A lifting robot's load plate is held in its middle by a round steel drum, but racks rest near the plate's ends. Two crossed beams carry the ends; this is one of them.

Datum: the middle of the plate's underside, heights downward. The drum is 592 mm outside with an 8 mm wall. Its top edge is at 12 and has slots 8.5 wide and 30 deep for the beam. A flat ring, 600 outside, 540 inside and 12 thick, lies on the drum against the plate and must stay whole. The other beam is 8 mm thick, equally deep, and crosses at 52°. A floor lies at 106.

Outside the drum the beam passes through a slot in a fixed deck, 18 wide and ending 565 from the middle. The deck lies at 22 to 25 with the lift down and at 82 to 85 with it up. The slot must never open to fingers. Each tip carries up to 4.0 kN. 150 a year.

The deck slot sets the depth. With the lift up, the deck's underside is 85 mm below the plate, so a beam 90 mm deep still fills the slot. It stays plain and full depth to its square tips, 560 mm out, which leaves 5 mm to the slot's end.

It is laser-cut from 8 mm S355. Outside the drum, bending is 4,000 × 264 / 10,800 = 98 MPa.

At the drum the beam is notched 12 mm from above for the ring and from below for the wall. Only 30 mm of depth remains there, which alone would see some 880 MPa. The welds to ring and drum must therefore fill both notches and restore the section.

At the middle a notch from above, half the depth and 16.9 mm wide, takes the other beam. Only 45 mm of depth remains there, which alone, with both tips loaded, would see 4,000 × 264 / 2,700 = 391 MPa, more than the steel's yield of 355. Both ends of the notch must therefore be butt-welded to the other beam over the notch's whole height. Two 190 × 40 windows save weight; they lie inside the drum, where no finger reaches.

The part in build123d (millimetres):

```python
"""Lower beam, drawn flat: y = 0 is the plate's underside and y points up, so the brief's heights are negative here."""

import math
from build123d import *

TENON_PLAY = 0.25
DRUM_D = 592
DRUM_T = 8
RING_OD = 600
RING_ID = 540
RING_T = 12
BEAM_T, BEAM_H, BEAM_REACH, BEAM_ANGLE, BEAM_LAP = 8, 90, 560, 26, 30  # two crossed beams carry the plate's ends; each sinks into the drum's edge by the lap
BEAM_WINDOW, BEAM_WINDOW_PITCH = (190, 40), 290  # inside the drum only: outside it the beams are plain and full depth, and fill the deck's slots over the whole stroke


def pair(pitch):
    return [(-pitch / 2, 0), (pitch / 2, 0)]


half = 0

crossing = math.radians(2 * BEAM_ANGLE)
with BuildPart() as beam:
    with BuildSketch():
        Rectangle(2 * BEAM_REACH, BEAM_H, align=(Align.CENTER, Align.MAX))
        with Locations((0, -BEAM_H / 2)), Locations(*pair(BEAM_WINDOW_PITCH)):
            SlotOverall(*BEAM_WINDOW, mode=Mode.SUBTRACT)
        with Locations(*pair((RING_OD + RING_ID) / 2)):
            Rectangle((RING_OD - RING_ID) / 2 + 1, 2 * RING_T, mode=Mode.SUBTRACT)
        with Locations((0, -RING_T - BEAM_LAP)), Locations(*pair(DRUM_D - DRUM_T)):
            Rectangle(DRUM_T + 1, BEAM_H, align=(Align.CENTER, Align.MAX), mode=Mode.SUBTRACT)
        with Locations((0, -half * BEAM_H)):
            Rectangle(BEAM_T / math.tan(crossing / 2) + 2 * TENON_PLAY, BEAM_H + TENON_PLAY, mode=Mode.SUBTRACT)
    extrude(amount=BEAM_T / 2, both=True)

result = beam.part
```
